Carries a posable figure's right leg. Datum: the leg's pivot; x outward, y up, z forward. 150 a year.

- Leg: brass eye, 6 mm thick, 5.5 mm radius, neck 6.4 mm, on an M3 screw along z. Spreads 0 to 60° from hanging. Must hold 0.15 N m.
- Swing shaft along x: 8 mm collar up to x −11.5, then 6 mm diameter for 5 mm, with a front flat 1.8 mm off-axis. An M1.6 screw threads into it from the front at x −8.7.
- Pelvis face at x −13.1: groove round the shaft, radii 4.1 to 6.7 mm, 1.9 mm deep, 206° long, centred below. It must limit the swing to 30° back and 100° forward.
- Strut: 1.6 mm screw at (−8.6, −11.2), seat at z 4.1.
- Side plates on z ±7.5, 1.6 mm screws at (−0.7, 6.1) and (6.6, 0).
- Armour: M2 screws at (6.6, 8.1, ±4.4), facing (3, 5, ±4).

Slanted mounts, a D-shaped socket and a deep slot in one small piece make PA12 from the powder bed the natural choice.

The slot for the eye is 6.08 mm wide. Holding 0.15 N m takes about 81 N at a friction of 0.25 and a mean radius of 3.7 mm. Cheeks 4.46 mm thick would resist closing, so a 0.6 mm slit in the middle plane parts them above and outward of the pivot. The back cheek has a recess 1.2 mm deep for a wave washer, which keeps up the squeeze as the nylon creeps.

The socket has a flat to match the shaft's. The cross screw pulls the two together, so the swing has no free play.

A key 76° wide reaches 1.7 mm into the pelvis's groove: 206 − 76 = 130° of swing. A lug carries the strut, and the wall behind it is cut back for the strut's rods. Two bosses take heat-set inserts for the armour.

CAD program (CadQuery, mm):

```python
"""Hip fork right. Built as the left one, with x outward from the leg's pivot, then mirrored: in the result, outward is -x."""

from math import cos, hypot, radians, sin
import cadquery as cq


def both(half):
    """The span from -half to half."""
    return (-half, half)


HIP_X = 27.3
HIP_SWING = (-30, 100)
HIP_SPREAD = (0, 60)
GAP = 0.2  # between printed faces that pass each other
LEAD = 0.3  # lead-in of bores and tongues
SLIP = 0.04  # to each side of a tongue in its fork, until the screw draws the cheeks shut
TIGHT = 0.05  # by which an insert's hole is smaller than its body
M3_HOLE = 3.2
TAPPER_PILOT = 1.25
TAPPER_HOLE = 1.8
INSERT_D = 3
INSERT_L = 3
INSERT_HOLE = INSERT_D - TIGHT  # the inserts' knurl, 3.3 across, melts into this hole
WAVE_D = 7
WAVE_POCKET = WAVE_D + 0.3
WAVE_SUNK = 1.2  # into a thick cheek, so that the screw stands clear of its lock nut
SLIT = 0.6  # parts a stiff fork's cheeks, so that its wave washer can draw them onto the tongue
FINE_POCKET = 3.5
EYE_R = 5.5
EYE_T = 6
EYE_NECK = 6.4
EYE_SLOT = both(EYE_T / 2 + SLIP)
PELVIS_FACE = 14.2
STUB_COLLAR_T = 1.6
STUB_END_D = 6
STUB_END_L = 5
STUB_CROSS = 4.4  # the cross screw, outward from the pelvis's face
STUB_FLAT = 1.8  # from the axis; the M1.6 cross screw is threaded in the shaft, and draws this flat hard against the fork's
KEY_R, KEY_HALF, KEY_DEPTH = (4.3, 6.5), 38, 1.9  # radii, half its angle and its groove's depth: the key that ends a swing, and its groove in the pelvis
FORK_HALF = 7.5
CROSS_SEAT = 5.6
MOUNT_BOSS_D = 4.8
HIP_MOUNTS = [((6.6, 8.1, way * 4.4), (3, 5, way * 4)) for way in (1, -1)]
HIP_FORK = dict(
    face=PELVIS_FACE - HIP_X, swing_y=0, swing=HIP_SWING, lift=HIP_SPREAD, strut=(-8.6, -11.2),
    wall=[(-10.6, -8), (-11.5, -6), (-11.5, 4), (-10.6, 5.6), (-6.3, 5.6), (-6.3, -8)],
    cheek=[(-6.6, -7.8), (-1, -7.8), (3.4, -5.6), (5, -4), (9.2, -1.6), (9.2, 5), (4.5, 7.6), (-2.5, 7.8), (-6.6, 5.4)],
    screws=[(-0.7, 6.1), (6.6, 0)], mounts=HIP_MOUNTS, slits=[both(SLIT / 2)])
LUG_R = 2.3
SIDE_LUG = (0.1, 4.1)
SIDE_BACK = -7
ORIGIN, FAR = (0, 0), 100
THROUGH = both(FAR)


def polar(centre, along, angle, across=0):
    """The point so far along a ray from centre, and so far to its left."""
    c, s = cos(radians(angle)), sin(radians(angle))
    return (centre[0] + along * c - across * s, centre[1] + along * s + across * c)


def pad(outline, span, plane="XY"):
    """An outline extruded along the plane's normal."""
    return cq.Workplane(plane).workplane(offset=span[0]).polyline(outline).close().extrude(span[1] - span[0])


def boss(centres, d, span=THROUGH):
    """Cylinders along z."""
    return cq.Workplane("XY").workplane(offset=span[0]).pushPoints(centres).circle(d / 2).extrude(span[1] - span[0])


def stud(at, way, d, span):
    """A cylinder along a slanted axis, with its span counted from the point at."""
    plane = cq.Plane(origin=at, normal=way)
    return cq.Workplane(plane).workplane(offset=span[0]).circle(d / 2).extrude(span[1] - span[0])


def lug(eye, root_y, span, r=LUG_R):
    """An arm from its root, round about the eye at its end."""
    x, y = eye
    return (
        cq.Workplane("XY").workplane(offset=span[0])
        .moveTo(x - r, root_y)
        .lineTo(x - r, y)
        .threePointArc((x, y - r), (x + r, y))
        .lineTo(x + r, root_y)
        .close()
        .extrude(span[1] - span[0])
    )


def sweep_room(centre, toward, travel, half, span, far=FAR):
    """The room that a bar takes as it swings about centre through its travel.
    The bar points toward that angle, is 2 half wide, and reaches out to far."""
    lo, hi = toward + travel[0], toward + travel[1]
    return (
        cq.Workplane("XY").workplane(offset=span[0])
        .moveTo(*polar(centre, far, lo, -half))
        .threePointArc(polar(centre, hypot(far, half), (lo + hi) / 2), polar(centre, far, hi, half))
        .lineTo(*polar(centre, 0, hi, half))
        .lineTo(*centre)
        .lineTo(*polar(centre, 0, lo, -half))
        .close()
        .extrude(span[1] - span[0])
    )


def sector(toward, half, radii, span, centre=ORIGIN):
    """A part of a ring about x, half degrees to each side of that angle: a stop key."""
    inner, outer = ([polar(centre, r, toward + way * half) for way in (-1, 0, 1)] for r in radii)
    return (
        cq.Workplane("YZ").workplane(offset=span[0])
        .moveTo(*inner[0])
        .threePointArc(inner[1], inner[2])
        .lineTo(*outer[2])
        .threePointArc(outer[1], outer[0])
        .close()
        .extrude(span[1] - span[0])
    )


def bore(y, d, mouth, end):
    """A hole along x from mouth to end, with a lead-in at the mouth."""
    outline = [(mouth, y), (mouth, y + d / 2 + LEAD), (mouth + LEAD, y + d / 2), (end, y + d / 2), (end, y)]
    return cq.Workplane("XY").polyline(outline).close().revolve(360, (0, y), (1, y))


def swing_key_angle(travel):
    """Where the key stands on the fork, so that its groove in the pelvis is centred below the swing shaft."""
    return 180 + sum(travel) / 2


def large_fork(sizes):
    """Turns with its swing shaft, and squeezes a brass eye between its cheeks."""
    face, swing, eye = sizes["face"], (sizes["swing_y"], 0), sizes["strut"]
    wall_bottom = min(y for _, y in sizes["wall"])
    fork = pad(sizes["wall"], both(FORK_HALF)).faces("|Z").edges().chamfer(0.6)
    fork = fork.union(pad(sizes["cheek"], both(FORK_HALF)))

    lug_way = 270 + sum(sizes["lift"]) / 2
    eye_path = [polar(ORIGIN, r, lug_way, way * (EYE_R + 0.1)) for r, way in ((0, -1), (FAR, -1), (FAR, 1), (0, 1))]
    fork = (
        fork
        .cut(sweep_room(ORIGIN, 270, sizes["lift"], EYE_NECK / 2, EYE_SLOT))
        .cut(sweep_room(ORIGIN, 270, sizes["lift"], EYE_NECK / 2 + 0.6, EYE_SLOT, far=EYE_R))
        .cut(pad(eye_path, EYE_SLOT))
        .cut(boss([ORIGIN], 2 * (EYE_R + GAP), EYE_SLOT))
        .cut(boss([ORIGIN], M3_HOLE))
        .cut(boss([ORIGIN], WAVE_POCKET, (-FAR, -FORK_HALF + WAVE_SUNK)))
    )

    rod_tips = (
        cq.Workplane("XY")
        .box(4.6, eye[1] + 4.6 + FAR, -(SIDE_BACK + 1), centered=False)
        .translate((eye[0] - 2.4, -FAR, SIDE_BACK + 1))
    )
    fork = (
        fork
        .union(lug(eye, wall_bottom + 1, SIDE_LUG))
        .cut(boss([eye], TAPPER_PILOT))
        .cut(rod_tips)
    )

    mouth, floor = face + STUB_COLLAR_T, face + STUB_COLLAR_T + STUB_END_L + GAP
    flat = [(STUB_FLAT + LEAD, mouth + GAP), (STUB_FLAT, mouth + GAP + LEAD), (STUB_FLAT, floor), (STUB_END_D / 2 + LEAD, floor), (STUB_END_D / 2 + LEAD, mouth + GAP)]
    cross = [(face + STUB_CROSS, swing[0])]
    fork = (
        fork
        .union(sector(swing_key_angle(sizes["swing"]), KEY_HALF, KEY_R, (face - KEY_DEPTH + GAP, face + STUB_COLLAR_T + 1.5), swing))
        .cut(bore(swing[0], STUB_END_D + 0.1, mouth, floor))
        .union(pad(flat, (swing[0] - 2.6, swing[0] + 2.6), "ZX"))
        .cut(boss(cross, TAPPER_HOLE, (-STUB_END_D / 2 - 0.5, FAR)))
        .cut(boss(cross, FINE_POCKET, (CROSS_SEAT, FAR)))
    )

    for span in ((EYE_T / 2, FAR), (-FAR, -EYE_T / 2)):
        fork = fork.cut(boss(sizes["screws"], TAPPER_PILOT, span))
    for at, way in sizes["mounts"]:
        fork = (
            fork
            .union(stud(at, way, MOUNT_BOSS_D, (-2, 0)))
            .cut(stud(at, way, MOUNT_BOSS_D + 1.4, (0, 3)))
            .cut(stud(at, way, INSERT_HOLE, (-INSERT_L - 0.4, 0)))
        )
    for span in sizes["slits"]:
        fork = fork.cut(pad([(-EYE_R, 0), (-EYE_R, FAR), (FAR, FAR), (FAR, -FAR), (0, -FAR), ORIGIN], span))
    return fork


def make_hip_fork_left():
    return large_fork(HIP_FORK)


piece = make_hip_fork_left()

result = piece.mirror("YZ")
```
